- An elbow-shaped housing in a robot arm's wrist. It turns on one joint and houses the next, square to it.
- Datum: where the two axes cross. The first axis is x, the second y.
- First joint, on the −x side: output face at x = −51 with six M4 threads on a 24 mm circle, a 2 mm dowel on that circle and a tube head 14.96 mm across, 5 mm long. A 54 mm body turns round it. The forearm's 70 mm barrel ends at x = −71. A seam ring, 65.3 mm outside and 60.4 mm inside, is bonded 3 mm deep into this housing's rim and reaches across the gap.
- Second joint, inserted from +y: a 64 mm flange bears at y = 43, with a 53.6 mm body behind, eight M2.5 screws on a 59 mm circle and a 2.5 mm dowel. Two more M2.5 screws on that circle, which close the joint itself, end at y = 43. Plugs and leads reach y = −26. The next 70 mm barrel begins at y = 63.6; its own seam ring, 63.8 mm across, reaches in as far as y = 60.
- A 3 mm harness enters along the x axis.
- A cover takes the corner beyond x = 6 and below y = 36, with two M2.5 screws and 4.4 mm spigots at y = −21, z = ±15.
- Peak torque 28 Nm; 300 a year, indoors.

Two joints meet at a right angle in barrels only 70 mm wide, so the inside decides the shape. The first joint's M4 screws must be driven from within, before the second joint fills the space. I leave the outer corner open: it gives a straight way to those screws, and later a way in from the side to the plugs.

Sand-cast A356 suits a cored elbow at 300 a year. The wall is 3.5 mm; boring takes it down to 2.8 mm round both joints, and to 2.3 mm at the seat of the seam ring. The web on the first joint is 5 mm, so M4 x 10 screws have 5 mm of thread in the output. Its cup is 64.4 mm wide, which leaves 5.2 mm round the turning body, and 3.2 mm inside the seam ring.

For the second joint I bore a seat ring 6 mm long to 53.7 mm, with eight M2.5 threads, a dowel hole and two 2.9 mm pockets, 2.5 mm deep, so that the tips of the closing screws can't hold the flange off. The flange bears on its face, and the dowel sets its angle.

Two posts, 9 mm deep, take the cover's screws; a 4.6 mm counterbore in each locates its spigot.

The model, in build123d:

```python
"""Wrist 1."""

import functools
import math
from collections import Counter
from dataclasses import dataclass
from build123d import *

WRIST_OFFSET = 135
WRIST_LENGTH = 120
A4_SEAM = 64
A5_SEAM = 63
A6_SEAM = 44
SEAM_GAP = 0.6
METRIC = {2: (0.4, 2.4, 3.8, 1.5), 2.5: (0.45, 2.9, 4.5, 2), 3: (0.5, 3.4, 5.5, 2.5), 4: (0.7, 4.5, 7, 3), 5: (0.8, 5.5, 8.5, 4), 6: (1, 6.6, 10, 5),
          8: (1.25, 9, 13, 6), 14: (2, 15.5, 21, 12)}
PITCH, CLEAR, HEAD, KEY = ({d: row[k] for d, row in METRIC.items()} for k in range(4))
SLIP = 0.04
EASY = 0.1
REACH_OUT, TIP_ROOM = 20, 2.5  # the output face stands so far out of its link
EIGHT = (30, 60, 120, 150, 210, 240, 300, 330)
CASE_ANGLES = (0, 180)
DOWEL_ANGLE = 90
POST_ANGLES = (60, 180, 300)
BRAKE_SCREW_ANGLES = (30, 150, 270)
BRAKE_SCREW_R = 28
BRAKE_PLATE = 2
CODE_ROOM = 10
PLUGS = {"Arm harness plug": (16, 6, 14.5), "Wrist harness plug": (13.5, 4, 15.5), "Arm motor plug": (11, 5, 11.5), "Wrist motor plug": (7, 4, 7), "Brake plug": (4, 4, 7), "Signal plug": (8, 4, 7)}
SIDE_EXIT = {"Arm harness plug": 12, "Arm motor plug": 9.3}  # angled plugs, which keep the leads under the covers: the lead's height over the board
PLUG_H = PLUGS["Signal plug"][2]
BOARD_T = 1.6
WRIST_HARNESS = 3
GROMMET_STEP = 1
TUBE_RECESS = 5
SEAM_SEAT = 3
SEAM_PLAY = 0.6
SPIGOT_L = 2.5
GROOVE_W = 0.9
GROOVE_LAND = 3
WINDING_GAP = 1  # between the winding head and the floor of its trough in the front plate
READ_HEAD = 0.9
OUT_AIR = 0.4
OUT_LIP = 0.8
MOTOR_LIP = 0.4
RING_GAP = 0.5
HUB_H = 3.2


@dataclass(frozen=True)
class Size:
    """The sizes of one family of joints."""
    name: str
    radius: float  # of the link's barrel
    gear: tuple  # catalogue size, circular spline's diameter, flexspline's diameter, length and bore, tooth width
    housing: tuple  # of the gear: flange diameter and thickness, bore of the next link's cup
    roller: tuple  # crossed-roller bearing: outside diameter, inner ring's diameter, width, thickness of that ring's floor
    mount: tuple  # screws into the link: thread, circle, angles, length, length of the two that close the cartridge, dowel, dowel's length
    output: tuple  # screws into the output: thread, circle, count, length, dowel, web of the next link
    stack: tuple  # thickness of the front plate, of the casing's flange, of the link's seat ring, of the casing's rear wall
    motor: tuple  # casing diameter, stator diameter, stator bore, stack length, winding head, magnet bore, overhang of the magnet ring over the front bearing's boss
    bearing: tuple  # number, bore, outside, width, seal's diameter, seal's width, preload in N
    tube: tuple  # outside, bore, collar, head, its seal's diameter, the cable in it
    brake: tuple  # diameter, length, holding torque, watts
    board: tuple  # family, diameter, hole, post thread, post radius, post across flats, plug radius, radius of the brake's plug
    sockets: tuple  # on the board: for the harness from the base, for that toward the tool, for the motor
    window: tuple  # in the casing's rear wall, for the motor's plug: radius, length, width
    torque: tuple  # motor rated; joint rated, through 70 to 75% of efficiency and within the gear's mean limit; joint peak
    grams: tuple  # the gear unit's housing, circular spline, outer and inner ring, flexspline and wave generator; motor; brake

    def __post_init__(self):
        named = dict(zip("gear_size spline_d cup_d cup_l cup_bore teeth flange_d gear_flange socket_d roller_d inner_d roller_w output_t screw circle mount_angles screw_l short_l dowel dowel_l "
                         "out_screw out_circle out_count out_l out_dowel web plate_t flange_t ring_t rear_t casing_d stator_d stator_bore stack_l winding magnet_bore overhang "
                         "number journal bearing_d bearing_w seal_d seal_w preload tube_d tube_bore collar_d head_d tube_seal_d cable_d brake_d brake_l brake_nm brake_watts "
                         "family board_d board_hole post post_r post_af plug_r brake_plug_r in_plug out_plug motor_plug window_r window_l window_w".split(),
                         self.gear + self.housing + self.roller + self.mount + self.output + self.stack + self.motor + self.bearing + self.tube + self.brake + self.board + self.sockets + self.window))
        s = vars(self)
        s.update(named)
        s.update(wave_end=self.output_t + self.cup_l, mouth_d=self.flange_d + 0.4, boss_d=self.bearing_d + 4, end_d=self.journal - 1, flats=self.journal - 2, shaft_bore=self.tube_d + 1)
        s.update(gear_l=self.wave_end + 1 + SPIGOT_L, seam_d=max(self.socket_d + 1, self.mouth_d - SEAM_PLAY + EASY))
        s.update(seat=self.gear_l + self.plate_t + self.flange_t, front=self.gear_l - 1 + self.seal_w)
        s.update(race_d=self.journal + 0.32 * (self.bearing_d - self.journal), abutment=self.journal + 2.6)
        s.update(magnet=self.front + self.bearing_w + 3 - self.overhang, magnet_l=self.stack_l + (0 if self.overhang else 1))
        s.update(stack_end=self.magnet + (self.magnet_l + self.stack_l) / 2, winding_room=self.stator_d - 3)
        s.update(back=self.stack_end + 1.5, trough=self.stack_end - self.stack_l - self.winding - WINDING_GAP)
        s.update(floor=self.stack_end + self.winding + 1.5, tail=self.back + self.bearing_w + 1)
        s.update(rear=self.floor + self.rear_t, wide_brake=self.brake_d / 2 > self.post_r)  # a wide brake carries the board's posts on its back
        s.update(board_z=self.rear + self.brake_l + CODE_ROOM, post_z=self.rear + (self.brake_l if self.wide_brake else BRAKE_PLATE))
        s.update(board_name=f"{self.family} drive board", board_top=self.board_z + BOARD_T, post_l=self.board_z - self.post_z, lead_d=self.post + 0.5 * (self.post > 2))
        s.update(cam=self.wave_end - self.teeth, sleeve_d=self.tube_d + 2, brake_lead_r=self.board_d / 2 - 1.5, grommet_d=self.tube_bore + GROMMET_STEP, recess_d=self.tube_bore + TUBE_RECESS)
        s.update(shaft_start=self.cam - GROOVE_W - GROOVE_LAND, tube_end=self.board_z - READ_HEAD - OUT_AIR - OUT_LIP)
        s.update(shaft_end=self.tube_end - HUB_H - RING_GAP - MOTOR_LIP, out_angles=[(k + 0.5) * 360 / self.out_count for k in range(self.out_count)])
        s.update(brake_holes=(BRAKE_SCREW_R, *BRAKE_SCREW_ANGLES) if self.wide_brake else (self.post_r, *POST_ANGLES))
        s.update(clip_h=PLUG_H if self.out_plug in SIDE_EXIT else PLUGS[self.out_plug][2])


SMALL = Size("Small", 35, gear=(14, 50, 36, 23.5, 11, 6), housing=(64, 5, 64.4), roller=(54, 46, 10, 6), mount=(2.5, 59, EIGHT, 16, 12, 2.5, 16), output=(4, 24, 6, 10, 2, 5), stack=(3, 4, 6, 4),
             motor=(53.6, 50, 30, 9, 4, 21, 0), bearing=(6803, 17, 26, 5, 23, 3, 50), tube=(9, 7, 10.5, 15, 13, WRIST_HARNESS), brake=(44, 9, 0.25, 5), board=("Wrist", 53, 12, 2, 24.1, 3, 23.2, 22),
             sockets=("Wrist harness plug", "Wrist harness plug", "Wrist motor plug"), window=(20.8, 10, 5), torque=(0.2, 14, 28), grams=((49, 44, 40, 81, 26, 30), 150, 90))
ROUND = math.sqrt(0.5)
WRIST_1_FACE, WRIST_2_FACE = A4_SEAM + SEAM_GAP - WRIST_OFFSET, A5_SEAM + SEAM_GAP - WRIST_LENGTH
CAP_RIM = 50
APRON_END = -18
STEP_R = 8
STEP_DRAFT = 3
POST_DEPTH = 9
DECK_DROP = 2


@dataclass(frozen=True, eq=False)
class Link:
    """A cast link: its skin, the rim on which its cover lies, and the joints at its ends."""
    tubes: tuple
    wall: float
    rim: Plane  # z is the way the cover comes off, x runs along the link
    step: float | None  # where along the rim the opening ends, if it does
    screw: float
    screws: tuple  # of the cover, in the rim's plane, with the direction to the nearest wall
    seats: tuple  # joints that it houses: size, plane of the output face
    cup: tuple | None  # the joint on whose output it is screwed
    gate: tuple = ()  # of the cover's mould, in the rim's plane
    deck: tuple = ()  # from where to where along the rim a cast wall under the cover closes the link to a tube
    flutes: tuple = ()  # in the cover, each with two stations of x, y and depth in the rim's plane
    datum: int | None = None  # of a long cover, the one screw that has a spigot; the others stand in slots


def both_sides(*spots):
    return tuple((x, side * y, side * way) for x, y, way in spots for side in (1, -1))


def fluted(steps, *stations):
    """Flutes side by side, from stations of x, pitch and depth."""
    return tuple(tuple((x, k * pitch, depth) for x, pitch, depth in stations) for k in steps)


def leaning(origin, degrees):
    """A rim that faces +X, turned about Z."""
    return Plane(origin, x_dir=Vector(0, 1, 0).rotate(Axis.Z, degrees), z_dir=Vector(1, 0, 0).rotate(Axis.Z, degrees))


APRON_TILT = 2
WRIST_1 = Link(
    tubes=((((WRIST_1_FACE, 0), (WRIST_1_FACE, 35), 35), ((0, 0), (-35, 35), 35, 10, 15, ROUND), ((0, A5_SEAM), (-35, A5_SEAM), 35)),
           (((WRIST_1_FACE, 0), (WRIST_1_FACE, -35), 35), ((0, 0), (35.5, -35), 35, 10, 32, ROUND), ((0, A5_SEAM), (35, A5_SEAM), 35))),
    wall=3.5, rim=leaning((6, 0, 0), 0), step=36, screw=2.5, screws=both_sides((-21, 15, 145)),  # screws at the far corner
    seats=((SMALL, Plane((0, A5_SEAM + REACH_OUT, 0), x_dir=(-1, 0, 0), z_dir=(0, -1, 0))),),
    cup=(SMALL, Plane((A4_SEAM + REACH_OUT - WRIST_OFFSET, 0, 0), x_dir=(0, 1, 0), z_dir=(-1, 0, 0))), gate=(17, 34.1),
    flutes=fluted(range(-2, 3), (0, 9.5, 0.55), (18, 9.5, 0.1)))
WRIST_2 = Link(
    tubes=((((0, -A6_SEAM), (35, -A6_SEAM), 35), ((0, 0), (35, 0), 35, 28, 28, ROUND), ((0, CAP_RIM), (35, CAP_RIM), 35)),
           (((0, -A6_SEAM), (-35, -A6_SEAM), 35), ((0, 0), (-35, -35), 35, 28, 8.5, ROUND), ((WRIST_2_FACE, 0), (WRIST_2_FACE, -35), 35)),
           (((0, CAP_RIM), (-35, CAP_RIM), 35), ((0, 0), (-35, 35), 35, 28, 13, ROUND), ((WRIST_2_FACE, 0), (WRIST_2_FACE, 35), 35))),
    wall=3.5, rim=leaning((10, 0, 0), APRON_TILT), step=APRON_END, screw=2, screws=(),
    seats=((SMALL, Plane((0, -A6_SEAM - REACH_OUT, 0), x_dir=(1, 0, 0), z_dir=(0, 1, 0))),),
    cup=(SMALL, Plane((A5_SEAM + REACH_OUT - WRIST_LENGTH, 0, 0), x_dir=(0, 1, 0), z_dir=(-1, 0, 0))))
COVER_SPIGOT = 1.5
CAP_PLANE = Plane((0, 0, 0), x_dir=(1, 0, 0), z_dir=(0, 1, 0))  # in wrist 2
CAP_SCREWS = ((0, 24.75), (0, -24.75))
UP, DOWN = (Align.CENTER, Align.CENTER, Align.MIN), (Align.CENTER, Align.CENTER, Align.MAX)


def polar(radius, *angles):
    return [(radius * math.cos(math.radians(a)), radius * math.sin(math.radians(a))) for a in angles]


def at_height(z, spots):
    return [(x, y, z) for x, y in spots]


def outline(rows):
    """The corners (radius, z) of a turned section from rows of diameter, z and, where the edge is broken, its chamfer."""
    points, corners = [Vector(row[0] / 2, row[1]) for row in rows], []
    for k, row in enumerate(rows):
        near = (points[k - 1], points[(k + 1) % len(rows)])
        corners += [points[k] + (p - points[k]).normalized() * row[2] for p in near] if len(row) > 2 else [points[k]]
    return [(p.X, p.Y) for p in corners]


def turned(rows):
    """The sketch of a section that is revolved about Z."""
    with BuildSketch(Plane.XZ) as sketch:
        with BuildLine():
            Polyline(*outline(rows), close=True)
        make_face()
    return sketch.sketch


@functools.cache
def drilled(d, depth, point):
    with BuildPart() as hole:
        revolve(turned([(0, 0), (d, 0), (d, depth), (0, depth + 0.18 * d * point)]), Axis.Z)
    return hole.part


def control_rows(rows, wall, longer):
    """A half tube's rows as spine, crest, half width, spine radius, crest radius and fullness, drawn in by wall, its ends drawn out by longer."""
    spine, crest = ([Vector(*row[k]) for row in rows] for k in (0, 1))
    side = math.copysign(1, (crest[1] - crest[0]).cross(spine[0] - crest[0]).Z)
    inward = [Vector(0, 0, side).cross(b - a).normalized() for a, b in zip(crest, crest[1:])]
    out = []
    for k, row in enumerate(rows):
        if k in (0, len(rows) - 1):
            across = (spine[k] - crest[k]).normalized()
            beyond = Vector(0, 0, side * (1 if k == 0 else -1)).cross(across) * longer
            out.append((spine[k] + beyond, crest[k] + across * wall + beyond, row[2] - wall, 0, 0, ROUND))
        else:
            a, b = inward[k - 1], inward[k]
            bend = side * a.cross(b).Z
            out.append((spine[k], crest[k] + (a + b) * (wall / (1 + a.dot(b))), row[2] - wall, row[3], row[4] - wall * round(bend), row[5]))
    return out


def half_tube(rows):
    """Its faces: straight runs and rounded corners, each a quarter above and a quarter below the XY plane."""
    def toward(k, j):
        (spine, crest, width, spine_r, crest_r, full), other = rows[k], rows[j]
        share = spine_r / (other[0] - spine).length
        return (spine + (other[0] - spine) * share, crest + (other[1] - crest).normalized() * crest_r, width + (other[2] - width) * share, 0, 0, full)

    runs, last = [], rows[0]
    for k in range(1, len(rows) - 1):
        runs += [((last, toward(k, k - 1)), (1, 1)), ((toward(k, k - 1), rows[k], toward(k, k + 1)), (1, ROUND, 1))]
        last = toward(k, k + 1)
    runs.append(((last, rows[-1]), (1, 1)))
    return [Face.make_bezier_surface([[row[0] + Vector(0, 0, side * row[2]), row[1] + Vector(0, 0, side * row[2]), row[1]] for row in run],
                                     [[weight, weight * row[5], weight] for row, weight in zip(run, weights)])
            for run, weights in runs for side in (1, -1)]


@functools.cache
def skin(link, wall=0.0, longer=0.0):
    """A link's outer body or, with a wall, the room inside it."""
    shell = Shell([face for rows in link.tubes for face in half_tube(control_rows(rows, wall, longer))])
    uses = Counter(edge for face in shell.faces() for edge in face.edges())
    flats = [Face(wire) for wire in Wire.combine([edge for edge, count in uses.items() if count == 1], 1e-4)]
    return Solid(Shell([*shell.faces(), *flats]))


def opening_profile(link, inset=0.0):
    """The side view of what the cover takes: along the rim to the step, round the step's corner, and up its drafted wall."""
    far, high = 600, 120
    with BuildSketch(Plane.XZ) as side:
        if link.step is None:
            with Locations((0, inset)):
                Rectangle(2 * far, high, align=(Align.CENTER, Align.MIN))
        else:
            way = math.copysign(1, link.step)
            foot = link.step - way * inset
            Polygon((foot, inset), (foot + way * high * math.tan(math.radians(STEP_DRAFT)), high), (-way * far, high), (-way * far, inset), align=None)
            fillet(side.vertices().sort_by_distance((foot, inset, 0))[0], STEP_R - inset)
    return side.sketch


@functools.cache
def opening(link, inset=0.0):
    """All that lies on the cover's side of the rim, in the rim's coordinates."""
    with BuildPart() as zone:
        extrude(opening_profile(link, inset), 100, both=True)
    return zone.part


def seat_rows(size, stock=0.0):
    """The bore that takes a cartridge: mouth, seat and pilot."""
    mouth, pilot, through = size.mouth_d - 2 * stock, size.casing_d + EASY - 2 * stock, size.seat + size.ring_t + 1
    if stock:
        return [(0, 0), (mouth, 0), (mouth, size.seat - stock), (pilot, size.seat - stock), (pilot, through), (0, through)]
    return [(0, 0), (mouth + 1, 0), (mouth + 1, REACH_OUT), (mouth, REACH_OUT + 0.5), (mouth, size.seat), (pilot, size.seat, 0.5), (pilot, through), (0, through)]


def cup_rows(size):
    """The cup that goes over a gear's output, the pilot in its web and the seat of the seam ring in its rim."""
    mouth, seat, pilot, face = size.socket_d, size.seam_d, size.head_d + SLIP, REACH_OUT - SEAM_GAP
    return [(0, -size.web - 1), (pilot, -size.web - 1), (pilot, 0, 0.5), (mouth, 0), (mouth, face - SEAM_SEAT), (seat, face - SEAM_SEAT), (seat, face - 0.5), (seat + 1, face),
            (seat + 1, face + 5), (0, face + 5)]


@functools.cache
def seat_cut(size):
    with BuildPart() as cut:
        revolve(turned(seat_rows(size)), Axis.Z)
        for angles, d in ((size.mount_angles, size.screw), ((DOWEL_ANGLE,), size.dowel + 0.02)):
            with Locations(*at_height(size.seat - 1, polar(size.circle / 2, *angles))):
                Cylinder(d / 2, size.ring_t + 1.5, align=UP)
        with Locations(*at_height(size.seat - 1, polar(size.circle / 2, *CASE_ANGLES))):  # room for the tips of the two closing screws
            add(drilled(CLEAR[size.screw], 1 + TIP_ROOM, True))
    return cut.part


@functools.cache
def cup_cut(size):
    with BuildPart() as cut:
        revolve(turned(cup_rows(size)), Axis.Z)
        for angles, d in ((size.out_angles, CLEAR[size.out_screw]), ((0,), size.out_dowel + 0.02)):
            with Locations(*at_height(1, polar(size.out_circle / 2, *angles))):
                Cylinder(d / 2, size.web + 1.5, align=DOWN)
    return cut.part


def spigots(link):
    """The screws at which the cover is located in its casting."""
    return [screw[:2] for screw in (link.screws if link.datum is None else [link.screws[link.datum]])]


def post_sketch(spots, radius):
    """Screw posts, each tied to the nearest wall."""
    with BuildSketch() as sketch:
        for x, y, way in spots:
            with Locations(Pos(x, y) * Rot(0, 0, way) * Pos(12, 0)):
                SlotCenterToCenter(24, 2 * radius)
    return sketch.sketch


@functools.cache
def hollow(link, thicker=0.0):
    """The room in a casting, less its seat rings, web, deck and screw posts."""
    with BuildPart() as room:
        add(skin(link, link.wall + thicker, 4))
        for size, plane in link.seats:
            with Locations(plane.location):
                Cylinder(size.radius + 1, size.seat + size.ring_t, align=UP, mode=Mode.SUBTRACT)
        if link.cup:
            size, plane = link.cup
            with Locations(plane.offset(-size.web).location):
                Cylinder(size.radius + 3, REACH_OUT + 2 * size.web, align=UP, mode=Mode.SUBTRACT)
        if link.screws:
            extrude(link.rim.offset(3) * post_sketch(link.screws, link.screw + 1.5), -POST_DEPTH - 3, mode=Mode.SUBTRACT)
        if link.deck:
            with Locations(link.rim.location * Pos(link.deck[0], 0, -DECK_DROP)):
                Box(link.deck[1] - link.deck[0], 120, link.wall, align=(Align.MIN, Align.CENTER, Align.MAX), mode=Mode.SUBTRACT)
        if link is WRIST_2:
            extrude(CAP_PLANE.offset(CAP_RIM + 3) * post_sketch([(x, y, math.copysign(90, y)) for x, y in CAP_SCREWS], 4), -POST_DEPTH, mode=Mode.SUBTRACT)
    return room.part


link = WRIST_1

with BuildPart() as casting:
    add(skin(link))
    add(hollow(link), mode=Mode.SUBTRACT)
    add(link.rim * opening(link), mode=Mode.SUBTRACT)
    for size, plane in link.seats:
        add(plane * seat_cut(size), mode=Mode.SUBTRACT)
    if link.cup:
        add(link.cup[1] * cup_cut(link.cup[0]), mode=Mode.SUBTRACT)
    for x, y, _ in link.screws:
        with Locations(link.rim.location * Pos(x, y)):
            if (x, y) in spigots(link):
                CounterBoreHole(link.screw / 2, link.screw - 0.2, COVER_SPIGOT + 0.3, POST_DEPTH + 0.5)
            else:
                Hole(link.screw / 2, POST_DEPTH + 0.5)
    if link is WRIST_2:
        with Locations(*[CAP_PLANE.location * Pos(x, y, CAP_RIM) for x, y in CAP_SCREWS]):
            Hole(link.screw / 2, POST_DEPTH)

result = casting.part
```
